- **Job:** carry clip-on electrical devices in a closed indoor box, and serve as their earth path, 1.92 kA for one second. Earth terminals clamp straight onto it.
- **Datum:** mid-length, centre line, plate face.
- **Devices:** they grip two outward lips, 35 mm over the edges and 1 mm thick, with front faces 7.5 mm from the plate. The trough behind is 27 mm wide outside. Hooks reach 3.5 mm in from each lip edge.
- **Fixing:** two M6 screws on the centre line, each 106 to 107.5 mm from mid-length. Head and washer are 12 mm across and 6.2 mm high, and must stay below the lip faces.
- **Length:** 200 mm of usable lip at least, 250 mm overall at most.
- **Load:** a 1.5 kg row on an upright plate, plus 50 N straight out at mid-length, moving under 0.5 mm.
- **Quantity:** 200,000 a year at low cost; other lengths follow.

At 45 km of strip a year, with more lengths to come, a constant section suits roll forming. Galvanised DX51D, 1 mm thick, comes off the line finished, and its unpainted zinc lets earth terminals make contact.

The inside bend radius is 1 mm. Tighter than one thickness, the zinc crazes. A larger radius would take more of the flat behind the lips, which is 3 mm of the 4 mm overhang. The deepest hooks already meet a 0.13 mm rise.

The trough is 6.5 mm deep inside, so the screw heads clear the lip faces by 0.3 mm.

The rail is 225 mm long. Each end has an open notch, 6.2 mm wide and 10 mm deep, with its root centre 105.6 mm from mid-length, so both screw positions fit. One punched oblong, sheared in half, makes the notches of two neighbouring rails.

Under 50 N the rail bends 50 × 215³ / (48 × 210,000 × 320) = 0.15 mm.

The model, in OpenSCAD:

```openscad
// Rail. Rail along x, lying on its lips, with a screw notch in each end of the web.

$fn = 96;

WIDTH = 35;  // over the lips
DEPTH = 7.5;  // from the back of the web to the face of the lips
TROUGH = 27;  // outside the walls
THICKNESS = 1;
BEND_RADIUS = 1;
LENGTH = 225;
NOTCH_WIDTH = 6.2;  // takes an M6 screw
NOTCH_DEPTH = 10;  // from the end to the round root
WALL_Y = (TROUGH - THICKNESS) / 2;

eps = 0.01;

bend_mid = BEND_RADIUS + THICKNESS / 2;
bend_outer = BEND_RADIUS + THICKNESS;

// Bend centres: lip to wall, and wall to web
lip_bend = [WALL_Y + bend_mid, bend_outer];
web_bend = [WALL_Y - bend_mid, DEPTH - bend_outer];

function arc(centre, r, from, to, steps = $fn / 4) =
    [for (i = [0:steps])
        let (a = from + (to - from) * i / steps)
        centre + r * [cos(a), sin(a)]];

// Half of the web, wall and lip
module half_section() {
    polygon(concat(
        [[0, DEPTH - THICKNESS]],
        arc(web_bend, BEND_RADIUS, 90, 0),
        arc(lip_bend, bend_outer, 180, 270),
        [[WIDTH / 2, 0], [WIDTH / 2, THICKNESS]],
        arc(lip_bend, BEND_RADIUS, 270, 180),
        arc(web_bend, bend_outer, 0, 90),
        [[0, DEPTH]]
    ));
}

// Top-hat section: lip, wall, web, wall, lip
module section() {
    half_section();
    mirror([1, 0]) half_section();
}

module slot(length, width) {
    hull()
        for (x = [-1, 1])
            translate([x * (length - width) / 2, 0])
                circle(d = width);
}

difference() {
    rotate([90, 0, 90])
        linear_extrude(LENGTH, center = true)
            section();

    // Screw notches: each is half of a slot that is centred on the cut end
    for (x = [-LENGTH / 2, LENGTH / 2])
        translate([x, 0, DEPTH - THICKNESS - eps])
            linear_extrude(THICKNESS + 2 * eps)
                slot(2 * NOTCH_DEPTH, NOTCH_WIDTH);
}
```
